Closing the free end of a scrubbing chamber, this part also carries the roller's outer bearing and is what the user holds to draw the whole module out of the robot. Take the roller's axis and the chamber's end face as datum. The chamber's outline lies 41 mm in front of and above the axis and 78 mm behind it, with a roof that falls 17° to the rear, and its rim is 23 mm below. The bearing is a sealed 608, 22 x 7 mm, whose outer face lies 11 mm outside the end face. A flat steel bar across it takes two M4 screws, 43.5 mm either side of the axis on a line rising 24° to the rear, which run on into the chamber. A flap leaves 23 mm of room outward. The doorway behind it, through which the module is drawn, reaches 46 mm in front of the axis and 70 mm above it, and its roof falls 24° to the rear. The flap's hinge stands in its front edge and leaves only 43 mm there, from 11 mm below the axis to 26 mm above. The bearing may see 145 N radially, and the module lets go at up to 30 N of pull. Dirty water; 2,000 a year.

Bearing seat, end wall and pull in one piece point to a moulding, and glass-filled nylon carries the load in the wet. All features open along the roller's axis, so the tool needs no slide.

The wall is 3 mm. A 28 mm boss holds the bearing, and a moulded bore can't be trusted to a press fit, so the pocket is 22.5 mm wide with six crush ribs that stand on a 21.8 mm circle. They shave to size and centre the bearing; the bar keeps it in. Two 9 mm bosses bring the screws out to the bar's level.

The pull is a flat loop above the chamber, about 50 mm wide and 19 mm high inside, for two fingers. At 30 N, some 27 mm above its two 9 x 3 mm feet, it bends them with about 30 MPa.

CAD program (CadQuery, mm):

```python
"""End cover, drawn where it sits in the robot: the roller's axis runs along x at y = -115, z = 35, and the chamber's end face is x = -222.
Outward is -x, the rear is +y and up is +z."""

import math
import cadquery as cq

WALL = 3
DRAFT, DEEP_DRAFT = 1, 0.6  # degrees
GAP = 0.5  # by which the pocket is wider than the bearing
CLEAR = {3: 3.4, 3.5: 4.2, 4: 4.5, 5: 5.5, 6: 6.6}  # clearance holes
SIDES = (1, -1)
SKIRT_Z = 24
ROLLER_Y = -115
ROLLER_Z = 35
CHAMBER_R = 41
CHAMBER_REAR = -37
CHAMBER_RIM = 12
CHAMBER_SLOPE = 17
CHAMBER_X = (-222, 225)
BAR_ANGLE, BAR_SCREW, COVER_DEPTH, CRUSH_RIB, CRUSH = 24, 43.5, 11, 1.6, 0.2
BEARING = (8, 22, 7)


def lean(height, angle=DRAFT):
    return height * math.tan(math.radians(angle))


def polar(r, angle, about=(0, 0)):
    return about[0] + r * math.cos(math.radians(angle)), about[1] + r * math.sin(math.radians(angle))


def pegs(points, x, way, d, length, draft):
    """Round bosses, d across at their roots, that point along +x (way 1) or -x (way -1)."""
    peg = cq.Solid.makeCone(
        d / 2, d / 2 - lean(length, draft), length, cq.Vector(0, 0, 0), cq.Vector(0, 0, way)
    )
    return cq.Workplane("YZ", origin=(x, 0, 0)).pushPoints(points).eachpoint(peg, useLocalCoordinates=True)


def plate(corners, x):
    """A wall outward from x, through corners (y, z) or (y, z, radius)."""
    body = cq.Workplane("YZ", origin=(x, 0, 0)).polyline([c[:2] for c in corners]).close().extrude(-WALL)
    for y, z, r in [c for c in corners if len(c) == 3]:
        corner = cq.selectors.NearestToPointSelector((x - WALL / 2, y, z))
        body = body.edges("|X").edges(corner).fillet(r)
    return body


def teardrop(y, z, r, rear, bottom, corner, slope):
    """The side outline of the roller's chamber: round in front, sloping behind."""
    def meet(a, p, b, q):
        (ay, az), (by, bz) = polar(1, a), polar(1, b)
        c, d, det = ay * p[0] + az * p[1], by * q[0] + bz * q[1], ay * bz - az * by
        return (c * bz - d * az) / det, (ay * d - by * c) / det
    front, roof = (180 - DRAFT, polar(r, 180 - DRAFT, (y, z))), (90 - slope, polar(r, 90 - slope, (y, z)))
    back, floor = (DRAFT, (rear, SKIRT_Z)), (90, (0, bottom))
    return [meet(*floor, *front), meet(*floor, *back), (*meet(*back, *roof), corner), (*meet(*roof, *front), r)]


ROLLER = (ROLLER_Y, ROLLER_Z)
BAR_SCREWS = [polar(s * BAR_SCREW, BAR_ANGLE, ROLLER) for s in SIDES]

face = CHAMBER_X[0]
outer = face - COVER_DEPTH

# a loop for two fingers, by which the module is drawn out
cover = plate([(-140, 55), (-140, 101, 14), (-104, 101, 20), (-72, 86, 6), (-72, 55)], face)
cover = cover.cut(plate([(-131, 50), (-131, 95, 7), (-105, 95, 14), (-81, 83.5, 4), (-81, 50)], face))

chamber_outline = teardrop(ROLLER_Y, ROLLER_Z, CHAMBER_R, CHAMBER_REAR, CHAMBER_RIM, 4.5, CHAMBER_SLOPE)
cover = cover.union(plate(chamber_outline, face))
cover = cover.union(pegs([ROLLER], face, -1, BEARING[1] + 2 * WALL, COVER_DEPTH, DRAFT))
cover = cover.union(pegs(BAR_SCREWS, face, -1, 9, COVER_DEPTH, DRAFT))
cover = cover.cut(pegs([ROLLER], outer, 1, BEARING[1] + GAP, BEARING[2], DEEP_DRAFT))

# crush ribs centre the bearing; the bar holds it in
ribs = [polar((BEARING[1] - CRUSH + CRUSH_RIB) / 2, angle, ROLLER) for angle in range(30, 360, 60)]
cover = cover.union(
    cq.Workplane("YZ", origin=(outer, 0, 0)).pushPoints(ribs).circle(CRUSH_RIB / 2).extrude(BEARING[2])
)
cover = cover.cut(pegs([ROLLER], outer, 1, BEARING[1] + 1.4, 0.9, 45))
cover = cover.cut(pegs([ROLLER], face, -1, 19, COVER_DEPTH, -DRAFT))
cover = cover.cut(pegs(BAR_SCREWS, face, -1, CLEAR[4], COVER_DEPTH, DEEP_DRAFT))

result = cover
```
